- Holds eight spring contacts above the port of a data jack, and is soldered with them.
- Datum: middle of the face; y rearward, z up, mm.
- Contacts, front: 0.48 wide at 1.02 pitch, centred; tips end at y 10.3 and rest with their undersides at z 0.2. A plug lifts them about 0.7 where it touches.
- Contacts, rear: shanks 0.8 x 0.4, pressed in from the front, with 1.1 wide heads seating at y 12.6. Low row z 4.85, x -4.59, -2.55, -0.51, 1.53; high row z 5.75, x -1.53, 0.51, 2.55, 4.59.
- Board: front at y 14.0. Tails of the wire blades, up to 1 wide, stand 0.6 out of it at x ±4.4, z 3.3, 0.4, -2.5 and -5.4.
- Housing: room 13.1 wide, ceiling z 7.4, both measured at y 15.6; 0.6° of draft on each side narrows it forward, to 12.8 wide at the windows. Front wall at y 0.8. Ledges run from y 8.6 to that wall and rise forward from z 3.42 to 3.5. Below the ledges, a pocket 11.9 wide with its floor at z -1.3 runs from y 8.6 to 11.0; behind it the room is open down to z -7.4. Side windows from x ±6.1, z 4.4 to 7.2, end at y 2.4.
- Ground spring: strap y 11.0 to 11.2, z -2.8 to -1.4, to be kept in place.
- V-0 plastic; 500,000 a year.

Soldering heat rules out polycarbonate, so I mould this in V-0 PBT with 30% glass. The two mould halves part along the plug's axis, and the slots follow that pull.

The rear anchor, from y 12.6 to 14.0, has seats 0.74 mm wide, so each 0.8 mm shank bites by 0.06 mm. Ahead of it the contacts spring freely under a hood.

The tips lie in 0.6 mm slots with 0.42 mm teeth between them. The teeth are only 1 mm deep and stand back from the plug. The comb's floor at z 0.2 sets the rest height, and the slots' roofs slope from z 2.3 to 2.1 to clear the lifted contacts.

Two arms, 0.9 mm thick, carry lugs that snap into the housing's windows. They bend about 0.34 mm over 6.5 mm, or 1.1%, which glass-filled PBT takes once. A heel below the comb traps the ground spring's strap.

The model, in CadQuery:

```python
"""Contact carrier."""

from math import radians, tan
import cadquery as cq

DRAFT, PLAY, CATCH_PLAY = 0.6, 0.05, 0.2
NOSE_WALL = 0.8
NOTCH_END = 2.4
NOTCH_Z = (4.4, 7.2)
PLUG_NOSE = 11.0
PITCH = 1.02
STOP_TOP = -1.3
LEDGE_TOP = 3.5
FOIL = 0.2
SHIM = 0.4
LOW_Z = 4.85
HIGH_Z = 5.75
SHANK_W = 0.8
BITE = 0.06
COMB_Y, COMB_Z, COMB_MOUTH, COMB_W, COMB_SLOT, COMB_TOOTH = (8.7, 10.7), (0.2, 2.1), 2.5, 11.7, 0.6, 1.0
CARRIER_W, CARRIER_TOP, HOOD_W, HOOD_Z, FOOT_W, FOOT_Z = 12.3, 7.2, 8.6, 6.3, 5.0, -3.0
ANCHOR_Y, ANCHOR_Z, GALLERY_W, CARRIER_ARM_T = 12.6, 3.9, 10.45, 0.9
SNAP_LEAN, SNAP_RAMP, CARRIER_LUG_X, CARRIER_LUG_H = 0.1, 0.9, 6.75, 2.3
BOARD_Y = 14.0
SLOPE = tan(radians(DRAFT))
JOG = {LOW_Z: -PITCH, HIGH_Z: PITCH}  # so that 2 crosses 3, 4 crosses 5 and 6 crosses 7, against the plug's crosstalk
CONTACTS = [((pin - 4.5) * PITCH, LOW_Z if pin % 2 else HIGH_Z) for pin in range(1, 9)]
TAILS = [(x + JOG[z], z) for x, z in CONTACTS]
HEEL_Y = PLUG_NOSE + FOIL + 2 * PLAY


def forward(y):
    """The plane across the jack at y, to extrude toward the face."""
    return cq.Workplane("XZ", origin=(0, y, 0))


def rearward(y):
    """The plane across the jack at y, to extrude toward the cable."""
    return cq.Workplane(cq.Plane(origin=(0, y, 0), xDir=(-1, 0, 0), normal=(0, 1, 0)))


def band(plane, width, v0, v1):
    """A rectangle between limits, on the middle line of the plane."""
    return plane.moveTo(0, (v0 + v1) / 2).rect(width, v1 - v0)


def snap_arms(x, thickness, z0, z1, root, tip, lug_x, lug_z, lug_h, catch):
    """Two arms that lean outward from root to tip, each with a ramped lug whose catch face looks rearward."""
    slim = (root - tip) * SLOPE
    middle = x - thickness / 2, (z0 + z1) / 2
    arm = (
        forward(root)
        .moveTo(*middle)
        .rect(thickness, z1 - z0)
        .workplane(offset=root - tip)
        .moveTo(middle[0] + SNAP_LEAN, middle[1])
        .rect(thickness, z1 - z0 - 2 * slim)
        .loft(ruled=True)
    )
    lug = (
        cq.Workplane("XY", origin=(0, 0, lug_z))
        .polyline([(x - 0.3, tip), (x + SNAP_LEAN, tip), (lug_x, tip + SNAP_RAMP), (lug_x, catch), (x - 0.3, catch)])
        .close()
        .extrude(lug_h / 2, both=True)
        .edges("|Z")
        .edges(cq.selectors.NearestToPointSelector((lug_x, tip + SNAP_RAMP, lug_z)))
        .fillet(0.5)
    )
    return arm.union(lug).mirror("YZ", union=True)


front, sole, wall = NOSE_WALL + 3 * PLAY, STOP_TOP + 2 * PLAY, COMB_Y[1] - COMB_Y[0]

# comb wall
carrier = band(forward(COMB_Y[1]), COMB_W, sole, LEDGE_TOP).extrude(wall)
carrier = carrier.union(band(forward(COMB_Y[1]), CARRIER_W, LEDGE_TOP, CARRIER_TOP).extrude(wall))

# hood over the contacts
carrier = carrier.union(band(forward(COMB_Y[0]), HOOD_W, HOOD_Z, CARRIER_TOP).extrude(COMB_Y[0] - front, taper=DRAFT))

# anchor and foot, on which the board lies
for width, v0, v1 in ((CARRIER_W, ANCHOR_Z, CARRIER_TOP), (FOOT_W, sole, COMB_Z[0])):
    carrier = carrier.union(band(rearward(COMB_Y[1]), width, v0, v1).extrude(BOARD_Y - COMB_Y[1], taper=DRAFT))

# heel, which traps the ground spring's strap
carrier = carrier.union(band(rearward(HEEL_Y), FOOT_W - 1, FOOT_Z, sole + 0.2).extrude(BOARD_Y - HEEL_Y))

carrier = carrier.union(
    snap_arms(CARRIER_W / 2, CARRIER_ARM_T, LEDGE_TOP, CARRIER_TOP, COMB_Y[0], front, CARRIER_LUG_X, sum(NOTCH_Z) / 2, CARRIER_LUG_H, NOTCH_END - CATCH_PLAY)
)

# the contacts spring freely from the anchor forward
carrier = carrier.cut(band(rearward(COMB_Y[0]), GALLERY_W, LEDGE_TOP, HOOD_Z).extrude(ANCHOR_Y - COMB_Y[0], taper=DRAFT))

for x, _ in CONTACTS:  # a slot for each contact's tip; its roof slopes clear of the lifted contact
    carrier = carrier.cut(
        cq.Workplane("YZ", origin=(x, 0, 0))
        .polyline([*[(y, COMB_Z[0]) for y in COMB_Y], (COMB_Y[1], COMB_Z[1]), (COMB_Y[0], COMB_MOUTH)])
        .close()
        .extrude(COMB_SLOT / 2, both=True)
    )

seat = [(BOARD_Y, SHIM / 2), (ANCHOR_Y + 0.2, SHIM / 2), (ANCHOR_Y, SHIM / 2 + 0.1)]
for x, z in TAILS:  # a tight seat with a lead-in for its shank
    carrier = carrier.cut(
        cq.Workplane("YZ", origin=(x, 0, 0))
        .polyline([*[(y, z + h) for y, h in seat], *[(y, z - h) for y, h in reversed(seat)]])
        .close()
        .extrude((SHANK_W - BITE) / 2, both=True)
    )

# the comb's teeth stand back from the plug
carrier = carrier.cut(band(rearward(COMB_Y[0]), 7 * PITCH + COMB_SLOT, COMB_Z[0], COMB_MOUTH).extrude(wall - COMB_TOOTH))

result = carrier
```
